- Holds the still half of a small slip ring over the open end of a hollow, turning shaft.
- Two per robot, 200 a year; the same piece serves both shafts.
- Datum: the shaft's axis.
- Slip ring: a body 22 mm across that hangs down into the shaft, under a flange 44 mm across and 2.5 mm thick. The flange has three clearance holes for M3 on a 35 mm circle, and M3 x 6 screws are in stock.
- Support: two posts with M4 threads, 82 mm apart, one on either side of the axis.
- The shaft's end, up to 50 mm across, turns as close as 2 mm below the post tops.
- Load: the 60 g slip ring, its slight friction, and 5 g shocks.
- Inside a closed housing, -32 to 60 °C.

With only 60 g to hold, stiffness is no problem; the shaft turning just below is. Nuts under the plate wouldn't fit into that 2 mm. I make the plate 3 mm thick and thread it for M3 directly, which gives six turns. The 6 mm screws then stand out by only 0.5 mm.

Laser-cut 5052 sheet does the job, flat and without bends. A 46 mm disc backs the whole flange, and two arms taper to 6 mm radius round the posts, 94 mm overall. The centre hole is 22.5 mm, so the body drops in with 0.25 mm all round. The M4 holes are 4.5 mm wide, which lets the ring be centred before the screws are tightened.

The model, in CadQuery:

```python
"""Slip ring bridge."""

import math
import cadquery as cq


def polar(radius, angle, centre=(0, 0)):
    return (centre[0] + radius * math.cos(math.radians(angle)), centre[1] + radius * math.sin(math.radians(angle)))


def circle_of(count, diameter, start=0, centre=(0, 0)):
    return [polar(diameter / 2, start + 360 * k / count, centre) for k in range(count)]


SLIP_BODY = (22, 57)
SLIP_FLANGE = (44, 2.5)
SLIP_SCREWS = circle_of(3, 35, 90)
BRIDGE = 3
BRIDGE_POSTS = circle_of(2, 82)
CLEARANCE = {3: 3.4, 4: 4.5, 5: 5.5, 6: 6.6, 8: 9, 10: 11}

ring, lug = SLIP_FLANGE[0] / 2 + 1, 6
right, left = BRIDGE_POSTS
off = math.degrees(math.acos((ring - lug) / right[0]))  # where the common tangents touch

# holds a slip ring's flange over the end of a hollow axis
result = (
    cq.Workplane("XY")
    .moveTo(*polar(ring, off))
    .threePointArc((0, ring), polar(ring, 180 - off))
    .lineTo(*polar(lug, 180 - off, left))
    .threePointArc(polar(lug, 180, left), polar(lug, 180 + off, left))
    .lineTo(*polar(ring, 180 + off))
    .threePointArc((0, -ring), polar(ring, -off))
    .lineTo(*polar(lug, -off, right))
    .threePointArc(polar(lug, 0, right), polar(lug, off, right))
    .close()
    .pushPoints([(0, 0)])
    .circle((SLIP_BODY[0] + 0.5) / 2)
    .pushPoints(SLIP_SCREWS)
    .circle(3 / 2)
    .pushPoints(BRIDGE_POSTS)
    .circle(CLEARANCE[4] / 2)
    .extrude(BRIDGE)
)
```
